Grippers bolt to this last part of a robot arm, which also has to let light out all round from lamps on a board inside. Heights are from the wrist body's end face. The tool face lies at 19 mm and follows ISO 9409-1-50-4-M6: four M6 threads on a 50 mm circle at 45°, a 6 mm pin hole at 0° on the same circle, a 31.5 mm recess and a 63 mm spigot. The body has a 56.47 mm pilot 1.5 mm high, six M2.5 threads on a 63 mm circle (30°, then every 60°) and a 3 mm dowel at radius 31, at 180°, standing 3 mm up. The board's screw heads reach 4.1 mm. An opal ring, 68 mm inside and 7.4 mm high, surrounds the gap. Loads are 3 kg, 150 N of contact and 28 N m of twist. Yearly need: 500.

The standard face must run true to the wrist, so I turn spigot, recess and pilot bore from 6061 bar, mill both sides and anodise it black.

Light needs gaps where the screws need support. The plate therefore stands on seven feet, each 6 mm wide and 7 mm high: one under each screw and one at the dowel. The lamps shine out between them, and the board's screw heads have 2.9 mm of room.

At full twist each screw sees 28 / 0.0315 / 6 = 148 N across it, which clamping and the dowel share.

The screws lie right on the edge of the 63 mm spigot. Scallops 5 mm across sink their heads level with the step behind it, so a gripper that fits over the spigot doesn't touch them. Under the M6 holes the plate is 12 mm thick, so 8 mm of thread stays blind.

The model, in CadQuery:

```python
"""Tool plate. It stands on seven narrow feet, one for each screw and one for the dowel; between them the lamps shine into the light ring.
The wrist body's end face is at z = 38, and +z points toward the gripper."""

import math
import cadquery as cq

LEAD, BREAK = 0.5, 0.3  # lead-in chamfer, broken edge
PITCH = {2: 0.4, 2.5: 0.45, 3: 0.5, 5: 0.5, 6: 1, 8: 1, 10: 0.75}
CLEAR = {2: 2.4, 2.5: 2.9, 3: 3.4, 8: 9}
PIN_D = 3
PIN_LENGTH = 6
BRANCH_LESS = 0.5
SLIDE = 0.02
WRIST_D = 70
RING_AT = 38
RING_WIDTH = 7.5
RING_BORE = 68
TOOL_FACE, TOOL_SPIGOT, TOOL_RECESS, TOOL_STEP, TOOL_EDGE = 57, 63, 31.5, 6.5, 1.5
TOOL_RADIUS, TOOL_ANGLES, TOOL_THREAD, TOOL_PIN = 25, (45, 135, 225, 315), 8, 6
FACE_SCREWS = 31.5
FACE_ANGLES = (30, 90, 150, 210, 270, 330)
FACE_HEAD_AT = 48
FACE_SCALLOP = 5
TOOL_PILOT = (53.5, 56.5, 1.5)
PLATE_BACK = 45
FEET_WIDTH, FACE_DOWEL, FACE_DOWEL_ANGLE = 6, 31, 180


def tapped(d, thread):
    """A blind tapped hole that goes down from z = 0."""
    core, depth = (d - PITCH[d]) / 2, thread + 2 * PITCH[d]
    tip = depth + core / math.tan(math.radians(70))
    return (
        cq.Workplane("XZ")
        .polyline([(0, 0), (d / 2, 0), (d / 2, -thread), (core, -thread), (core, -depth), (0, -tip)])
        .close()
        .revolve(360, (0, 0, 0), (0, 1, 0))
        .val()
    )


def windows(angles, width, z, height):
    """What lies between legs that stand at these angles."""
    body = cq.Workplane("XY", origin=(0, 0, z)).circle(WRIST_D / 2).extrude(height)
    leg = cq.Workplane("XY", origin=(0, 0, z)).box(WRIST_D, width, height, centered=(False, True, False))
    for angle in angles:
        body = body.cut(leg.rotate((0, 0, 0), (0, 0, 1), angle))
    return body


FEET_ANGLES = sorted((*FACE_ANGLES, FACE_DOWEL_ANGLE))

feet, rim, step = RING_BORE / 2 - 0.05, RING_AT + RING_WIDTH, TOOL_FACE - TOOL_STEP
branch_r = (WRIST_D - BRANCH_LESS) / 2
spigot, recess, pilot = TOOL_SPIGOT / 2, TOOL_RECESS / 2, TOOL_PILOT[1] / 2

plate = (
    cq.Workplane("XZ")
    .moveTo(feet - BREAK, RING_AT)
    .lineTo(feet, RING_AT + BREAK)
    .lineTo(feet, rim)
    .lineTo(branch_r, rim)
    .lineTo(branch_r, step - 1)
    .tangentArcPoint((-1, 1))
    .lineTo(spigot, step)
    .lineTo(spigot, TOOL_FACE - TOOL_EDGE)
    .tangentArcPoint((-TOOL_EDGE, TOOL_EDGE))
    .lineTo(recess + LEAD, TOOL_FACE)
    .lineTo(recess, TOOL_FACE - LEAD)
    .lineTo(recess, step)
    .lineTo(0, step)
    .lineTo(0, PLATE_BACK)
    .lineTo(pilot, PLATE_BACK)
    .lineTo(pilot, RING_AT + BREAK)
    .lineTo(pilot + BREAK, RING_AT)
    .close()
    .revolve(360, (0, 0, 0), (0, 1, 0))
    .cut(windows(FEET_ANGLES, FEET_WIDTH, RING_AT, PLATE_BACK - RING_AT))
)

back = cq.Workplane("XY", origin=(0, 0, RING_AT))
face = cq.Workplane("XY", origin=(0, 0, TOOL_FACE))
tool_thread = tapped(6, TOOL_THREAD)

result = (
    plate
    .copyWorkplane(back)
    .moveTo(-FACE_DOWEL, 0)
    .circle((PIN_D + SLIDE) / 2)
    .cutBlind(PIN_LENGTH / 2 + 0.5)
    .copyWorkplane(face)
    .polarArray(TOOL_RADIUS, TOOL_ANGLES[0], 360, len(TOOL_ANGLES))
    .eachpoint(lambda place: tool_thread.moved(place), useLocalCoordinates=True, combine="cut")
    .copyWorkplane(face)
    .pushPoints([(TOOL_RADIUS, 0)])
    .hole(TOOL_PIN, TOOL_PIN + 0.5)
    .copyWorkplane(face)
    .polarArray(FACE_SCREWS, FACE_ANGLES[0], 360, len(FACE_ANGLES))
    .cboreHole(CLEAR[2.5], FACE_SCALLOP, TOOL_FACE - FACE_HEAD_AT)
)
```
